To work a keyless chuck, one hand turns its sleeve while the other holds the chuck's body. This part gives that second hand its grip. Datum: the chuck's axis and nose, z up.

- Steel body: a knurled boss, 22 mm across, z 35 to 52, with two flats 20 mm apart above z 45.7. Below it a flange, 33.6 mm across, reaches down to z 26.5.
- A fixed shoulder covers the boss's end at z 52.
- The turning sleeve ends at z 29.
- Three jaws lean outwards at 15 degrees. Fully open, their tails reach z 41.5 at radius 11.5 and must be stopped there.
- A silicone guard is pushed on from below. Its step rests at z 29.5, and its bead, 40.4 mm in bore, lies at z 34.4 to 35.9. It must hold at 2,200 rpm and come off by hand. Above the bead its bore is 41.6 mm.
- Hand torque up to 3 N m; wet hands, detergent.
- 3,000 a year.

Hand, jaws and guard all act on this ring, so its shape is busy and suits injection moulding. PBT with 30% glass is stiff and hardly swells in water, which keeps the fit on the boss.

A hub presses on the knurled boss, and two inner flats, 5.5 mm long, carry the hand's torque. The hub's lower end stands at z 41.5, where the open jaws meet it. A 2.5 mm web at the top joins it to the outer skirt, which hangs over the flange down to z 29.5, 0.5 mm above the sleeve.

The skirt is 41 mm across with 12 flutes for wet fingers. At its foot a ridge of 42.6 mm, 1.5 mm high, holds the guard: the bead has to stretch by 2.2 mm to pass. Above the ridge an 18 degree ramp lets the bead climb out again when the guard is pulled down.

The model, in build123d:

```python
"""Grip ring."""

import math
from build123d import *

CHUCK_L = 52
CHUCK_MAX = 10.2
BODY_BOSS_D = 22
JAW_LEAN = 15
JAW_R = 3.2
JAW_L = 38
PITCH = 1
STARTS = 3
KNURL = 0.1
BOSS_FLATS = 20
BOSS_FLAT_L = 6.3
GRIP_D = 41
GRIP_Z = 29.5
FLUTES = 12
RIDGE_D = 42.6
RIDGE_H = 1.5
RIDGE_RAMP = 18
BEAD_W = 1.5
LEAD, SLOPE = PITCH * STARTS, math.tan(math.radians(JAW_LEAN))
SHAFT_D = 8
ON_FLOOR = (Align.CENTER, Align.CENTER, Align.MIN)


def turned(profile, rounds=()):
    """A body of revolution about Z from (radius, z) corners; rounds are (index of a corner, radius)."""
    with BuildPart() as body:
        with BuildSketch(Plane.XZ) as section:
            with BuildLine():
                Polyline(*profile, close=True)
            make_face()
            for k, radius in rounds:
                fillet(section.vertices().sort_by_distance(profile[k])[0], radius)
        revolve(axis=Axis.Z)
    return body.part


def chuck_turns(d):
    """Degrees of the sleeve from gripping the paddle's shaft to gripping diameter d."""
    return (SHAFT_D - d) / 2 / SLOPE / LEAD * 360


def ridge_ramp(r):
    """The height of the ramp above the grip ring's ridge, at radius r."""
    return GRIP_Z + RIDGE_H + (RIDGE_D / 2 - r) / math.tan(math.radians(RIDGE_RAMP))


r, hub, lean = GRIP_D / 2, BODY_BOSS_D / 2 - KNURL / 2, math.radians(JAW_LEAN)
stop = JAW_L / math.cos(lean) - (hub + 0.5 - JAW_R) * SLOPE - chuck_turns(CHUCK_MAX) / 360 * LEAD * (1 + SLOPE ** 2)  # the open jaws' tails meet the hub
with BuildPart() as grip:
    add(turned([(r - 2.4, GRIP_Z), (RIDGE_D / 2, GRIP_Z), (RIDGE_D / 2, GRIP_Z + RIDGE_H), (r, ridge_ramp(r)), (r - 0.25, CHUCK_L), (hub, CHUCK_L), (hub, CHUCK_L - 5.5),
                (hub + 0.4, CHUCK_L - 6), (hub + 0.5, stop), (hub + 2.2, stop - 0.35), (hub + 2.3, CHUCK_L - 2.5), (r - 2.7, CHUCK_L - 2.5)], [(4, 4), (11, 1.5)]))
    with Locations((0, 0, CHUCK_L)), PolarLocations(BOSS_FLATS / 2 + 0.05, 2, 90):
        Box(1.5, BODY_BOSS_D / 2, BOSS_FLAT_L - 0.8, align=(Align.MIN, Align.CENTER, Align.MAX))
    with PolarLocations(r + 1.8, FLUTES), Locations(Pos(0, 0, ridge_ramp(r) + 2 * BEAD_W) * Rot(0, -1.2, 0)):
        Cone(2.2, 2.9, CHUCK_L - GRIP_Z, align=ON_FLOOR, mode=Mode.SUBTRACT)

result = grip.part
```
